To level a seismometer, a motor tilts it through a worm. Design the toothed part that sits on the tilting shaft.

- Worm: stainless steel, single start, right-hand, module 1, 16 mm pitch diameter, 3.6° lead angle, threaded over 22 mm. Its axis passes 48.1 mm above the shaft's axis, square to it.
- Shaft: 10 mm, with a 3 mm parallel key 8 mm long, which faces the worm in mid-swing. An M4 screw and washer on its end hold the part against a shoulder 11.5 mm back. The worm's axis lies 6 mm out from that shoulder.
- Swing: 21.25° each way from the middle, where a hard stop ends it. The stop is a 6 mm dowel carried by this part, 25 mm from the shaft's axis on the side away from the worm.
- Torque: 7 N m at most.
- Dry, near 2 °C, moved a few times a year and expected to start at once.
- Two per instrument, 20 a year.

With a 48.1 mm centre distance and an 8 mm worm radius, the pitch radius is 40.1, an 80-tooth wheel. The swing needs only part of it, so I keep 18 teeth over 81°. At the stop, 19° of teeth remain past the middle of the mesh. That is 13 mm of arc, so the worm's half length of 11 mm stays covered.

Phosphor bronze runs well against stainless steel with little grease. The blank is milled and reamed, the keyway broached, and the teeth hobbed on the bore at the worm's lead angle.

It is 12 mm thick, 0.5 more than the shaft's seat, so the washer clamps it. The tooth force is 7 / 0.040 = 175 N, about 34 MPa at the root over the full width. The cylindrical rim touches on less than that, but there is margin.

Opposite the teeth a tail of 7 mm radius holds the stop dowel. Two 16 mm holes lighten the web.

CAD program (CadQuery, mm):

```python
"""Sector."""

import math
import cadquery as cq

MODULE = 1
TEETH = 80
PRESSURE = 20
BACKLASH = 0.12
WORM_D = 16
LEAD_ANGLE = math.degrees(math.asin(MODULE / WORM_D))  # 3.6 degrees: it locks itself
LEAD = math.pi * MODULE / math.cos(math.radians(LEAD_ANGLE))
WHEEL_R = TEETH * LEAD / (2 * math.pi)
SECTOR_T, SECTOR_TEETH, SECTOR_BORE, TAIL_Y, TAIL_R, SECTOR_VENT_D, SECTOR_VENT_AT = 12, 18, 10, -25, 7, 16, (10.5, 22)
KEY = 3
KEY_HUB = 1.4
STOP_PIN_D = 6


def polar(radius, angle):
    return radius * math.cos(math.radians(angle)), radius * math.sin(math.radians(angle))


def both_sides(x, y):
    return [(-x, y), (x, y)]


def sector_outline():
    rim = SECTOR_TEETH * 180 / TEETH
    x, y = polar(WHEEL_R + MODULE, 90 - rim)
    touch = math.degrees(math.atan2(y - TAIL_Y, x) - math.acos(TAIL_R / math.hypot(x, y - TAIL_Y)))
    tail_x, tail_dy = polar(TAIL_R, touch)
    return (
        cq.Workplane("XY")
        .moveTo(x, y)
        .threePointArc((0, WHEEL_R + MODULE), (-x, y))
        .lineTo(-tail_x, TAIL_Y + tail_dy)
        .threePointArc((0, TAIL_Y - TAIL_R), (tail_x, TAIL_Y + tail_dy))
        .close()
    )


def tooth_gap(twist):
    """An involute gap, centred on +y."""
    pressure = math.radians(PRESSURE)
    involute = lambda a: math.tan(a) - a
    half = lambda r: math.degrees((LEAD / 2 + BACKLASH) / (2 * WHEEL_R) - involute(pressure) + involute(math.acos(WHEEL_R * math.cos(pressure) / r)))
    radii = (WHEEL_R - 1.25 * MODULE, WHEEL_R, WHEEL_R + 1.2 * MODULE)
    right, left = ([polar(r, 90 + side * half(r)) for r in radii] for side in (-1, 1))
    return (
        cq.Workplane("XY")
        .transformed(offset=(0, 0, -1), rotate=(0, 0, -twist / 2))
        .moveTo(*right[0])
        .threePointArc(right[1], right[2])
        .lineTo(*left[2])
        .threePointArc(left[1], left[0])
        .close()
        .twistExtrude(SECTOR_T + 2, twist, combine=False)
    )


def make_sector():
    twist = math.degrees((SECTOR_T + 2) * math.tan(math.radians(LEAD_ANGLE)) / WHEEL_R)
    gap = tooth_gap(twist)
    sector = sector_outline().extrude(SECTOR_T)
    for i in range(SECTOR_TEETH + 1):
        angle = (i - SECTOR_TEETH / 2) * 360 / TEETH
        sector = sector.cut(gap.rotate((0, 0, 0), (0, 0, 1), angle))
    return (
        sector.faces(">Z")
        .workplane(origin=(0, 0, SECTOR_T))
        .pushPoints([(0, 0)])
        .hole(SECTOR_BORE)
        .pushPoints([(0, (SECTOR_BORE / 2 + KEY_HUB) / 2)])
        .rect(KEY, SECTOR_BORE / 2 + KEY_HUB)
        .cutThruAll()
        .pushPoints([(0, TAIL_Y)])
        .hole(STOP_PIN_D)
        .pushPoints(both_sides(*SECTOR_VENT_AT))
        .hole(SECTOR_VENT_D)
    )


result = make_sector()
```
